A pressure cooker's valve is loaded by three stacked weights, each adding 34.5 kPa on a 4 mm seat. This is the top one. It is left off for lower pressures. With it on, the steam must come out downward, away from a hand reaching for the valve.

Heights are from the flat top of the core, on which the cap rests.

- Core: 17.5 mm across.
- Valve pin: a 7.5 mm collar rises from the core's centre to 6.1 mm, where a lifting ring sits across it and keeps the cap on.
- Middle weight: a sleeve 29 mm across, from −16 to −1 mm. Steam comes up inside it and over its top edge.
- Finger grip: a knurl on the core, from −22 to −16 mm, must stay free.

It is handled and washed daily, and lives in steam. Make 100,000 a year.

The mass comes first: 34.5 kPa × 12.57 mm² / 9.81 = 44 g. Stainless 303 is dense enough to keep that compact, stands steam and washing, and turns well. Turned sizes hold the mass, so no cap needs adjusting.

The cap is an upturned cup, 34.5 mm across at the rim and 16 mm high. Its 31 mm bore leaves a 1 mm gap round the sleeve. Its ceiling rests on the core and so lies 1 mm above the sleeve's top. Steam coming over that edge has only one way out: down through the gap, which is 94 mm² in area.

Most of the metal is in the 6 mm roof, which fits under the lifting ring with 0.1 mm to spare. A 7.7 mm hole clears the pin's collar. The rim ends 10 mm below the core's top, well above the knurl. The top edge is rounded 8 mm; with that taken off, the volume is 5.5 cm³, which gives the 44 g.

The part in OpenSCAD (millimetres):

```openscad
// Weight cap. z from its rim; it turns the steam downward.

$fn = 96;

HOLE_PLAY = 0.2;
EDGE = 0.5;
CAP_D = 34.5;
CAP_TOP_D = 33.5;
CAP_Z = 12;
CAP_TOP = 28;
CAP_ROUND = 8;
CORE_H = 22;
CAP_BORE = 31;
PIN_COLLAR = 7.5;

function xy(p) = [p[0], p[1]];
function unit(v) = v / norm(v);

// The arc of the given radius that rounds corner p between its neighbours a and b.
function rounded(a, p, b, radius) =
    let (
        u = unit(a - p),
        v = unit(b - p),
        half = acos(u * v) / 2,
        centre = p + unit(u + v) * radius / sin(half),
        from = p + u * radius / tan(half) - centre,
        start = atan2(from[1], from[0]),
        sweep = sign(cross(p - a, b - p)) * (180 - 2 * half),
        steps = ceil($fn * abs(sweep) / 360)
    )
    [for (i = [0 : steps])
        let (angle = start + sweep * i / steps)
        centre + radius * [cos(angle), sin(angle)]];

// A solid of revolution about z from (r, z) corners; a third number rounds its corner.
module turned(outline) {
    n = len(outline);
    rotate_extrude()
        polygon([
            for (i = [0 : n - 1])
                let (p = outline[i])
                each len(p) == 3
                    ? rounded(xy(outline[(i + n - 1) % n]), xy(p), xy(outline[(i + 1) % n]), p[2])
                    : [p]
        ]);
}

top = CAP_TOP - CAP_Z;
ceiling = CORE_H - CAP_Z;
hole = (PIN_COLLAR + HOLE_PLAY) / 2;

turned([
    [CAP_BORE / 2, 0],
    [CAP_D / 2, 0, EDGE],
    [CAP_TOP_D / 2, top, CAP_ROUND],
    [hole, top],
    [hole, ceiling],
    [CAP_BORE / 2, ceiling, EDGE]
]);
```
